- Covers an air opening in the cabinet of a refrigerated bath. Air must pass; fingers must not reach the fan or wiring, and splashes should run off outside.
- The same piece fits six openings: 9,000 a year.
- Datum: opening's centre, on the wall's outer face, in mm.
- Opening: 146 wide × 151 high in 1.21 steel sheet.
- Outside: the next opening's centre is 155 to the side. The wall ends 83.5 below centre, and a folded handle hangs 85 above.
- Behind the front opening: a duct's edges start 5.7 in, with side plates 69 to the left and 57 to the right. Cooling fins start 12.7 in.
- Staff pull the front one off twice a year to vacuum the fins, from outside and with a flat blade at most.
- Load: a finger pushing from outside.

At 9,000 a year a mould pays, and ABS V0 gives both springy catches and flame resistance near mains parts.

- **Louvres:** sixteen at 9 mm pitch slope down and outward, so splashes run off. Each spans 6 + 1.8 = 7.8 mm of height. Seen square-on they don't overlap, and the mould's halves can meet in the 1.2 mm between them. The gap across the slope is 5.1 mm, too narrow for a finger.
- **Ribs:** two behind the louvres cut their span to 47 mm or less, so a finger can't part them. They reach 9 mm in, 3.7 mm short of the fins.
- **Frame:** 145.4 × 150.4 mm and 5 mm deep, it stops 0.7 mm before the duct.
- **Catches:** one 1 mm barb above and one below, each on 36 mm of wall freed by a slot. Entering bends the wall 0.7 mm: 12 × 1.8 × 0.7 / 36² = 1.2% strain. Sloping shoulders pull the grille tight and release it under a pull.
- **Removal:** a 14 mm wide notch behind the lower edge takes the blade.

The model, in CadQuery:

```python
"""Grille."""

import math

import cadquery as cq

GRILLE_W = 154
GRILLE_H = 164
WINDOW_W, WINDOW_H = 146, 151
FRAME_W, FRAME_H = WINDOW_W - 0.6, WINDOW_H - 0.6
GRILLE_WALL, GRILLE_DEPTH, LOUVRES, LOUVRE_PITCH, LOUVRE_RISE, LOUVRE_NOSE = 1.8, 5, 16, 9, 6, 1
RIBS, RIB_PITCH, RIB_DEPTH, NOTCH = 2, 46, 9, (14, 8, 0.7)
BARB, BARB_W, SLOT_L, SLOT_W = 1, 8, 36, 1  # each barb sits on a length of wall that a slot frees


def grille_front_room(w, h):
    """What is seen from the front between the louvres."""
    b = (LOUVRE_RISE + GRILLE_WALL) / 2
    middles = [(i - (LOUVRES - 1) / 2) * LOUVRE_PITCH for i in range(LOUVRES)]
    teeth = [p for y in middles for p in ((y - b, LOUVRE_NOSE), (y + b, -GRILLE_DEPTH))]
    points = [(-h / 2, -GRILLE_DEPTH), (teeth[0][0] - 1, -GRILLE_DEPTH), *teeth, (h / 2, -GRILLE_DEPTH), (h / 2, 5), (-h / 2, 5)]
    return cq.Workplane("YZ").polyline(points).close().extrude(w / 2, both=True)


def drafted_block(w, h, z, amount):
    """A block from height z, up or down, that narrows by 1 degree a side."""
    inset = 2 * abs(amount) * math.tan(math.radians(1))
    return (
        cq.Workplane("XY", origin=(0, 0, z))
        .rect(w, h)
        .workplane(offset=amount)
        .rect(w - inset, h - inset)
        .loft(ruled=True)
    )


w, h, wall = FRAME_W, FRAME_H, GRILLE_WALL
front = grille_front_room(w, h)

# drafted toward the back and toward the front
slots = drafted_block(w - 2 * wall - 0.4, h - 2 * wall - 0.4, -GRILLE_DEPTH, wall + GRILLE_DEPTH).cut(front)
slots = slots.union(drafted_block(w - 2 * wall, h - 2 * wall, wall, -wall - GRILLE_DEPTH).intersect(front))

# louvres fall outward
a, b = (LOUVRE_RISE - wall) / 2, (LOUVRE_RISE + wall) / 2
louvre = (
    cq.Workplane("YZ")
    .polyline([(-b, LOUVRE_NOSE), (a, -GRILLE_DEPTH), (b, -GRILLE_DEPTH), (-a, LOUVRE_NOSE)])
    .close()
    .extrude(w / 2, both=True)
)
for i in range(LOUVRES):
    slots = slots.cut(louvre.translate((0, (i - (LOUVRES - 1) / 2) * LOUVRE_PITCH, 0)))

grille = (
    cq.Workplane("XY")
    .placeSketch(cq.Sketch().rect(GRILLE_W, GRILLE_H).vertices().fillet(1.5))
    .extrude(wall, taper=1)
    .union(drafted_block(w, h, 0, -GRILLE_DEPTH))
    .cut(slots)
)

# ribs behind the louvres, so that a finger can't part them
rib = drafted_block(2, h - 1, LOUVRE_NOSE, -LOUVRE_NOSE - RIB_DEPTH).cut(front)
for i in range(RIBS):
    grille = grille.union(rib.translate(((i - (RIBS - 1) / 2) * RIB_PITCH, 0, 0)))

grille = grille.cut(
    cq.Workplane("XY")
    .pushPoints([(0, -(h - wall) / 2), (0, (h - wall) / 2)])
    .rect(SLOT_L, wall + 1)
    .extrude(-SLOT_W)
)

# the barbs' sloping shoulders draw it tight and let go under a pull
y = h / 2
barb = (
    cq.Workplane("YZ")
    .polyline([(y - 0.5, -SLOT_W), (y - 0.5, -4.5), (y - 0.1, -4.5), (y + BARB, -2.2), (y + BARB, -1.9), (y + 0.1, -SLOT_W)])
    .close()
    .extrude(BARB_W / 2, both=True)
)
grille = grille.union(barb).union(barb.mirror("XZ"))

# pry notch behind the lower edge
grille = grille.cut(
    cq.Workplane("XY", origin=(0, -GRILLE_H / 2, 0)).box(*NOTCH, centered=(True, True, False))
)

result = grille
```
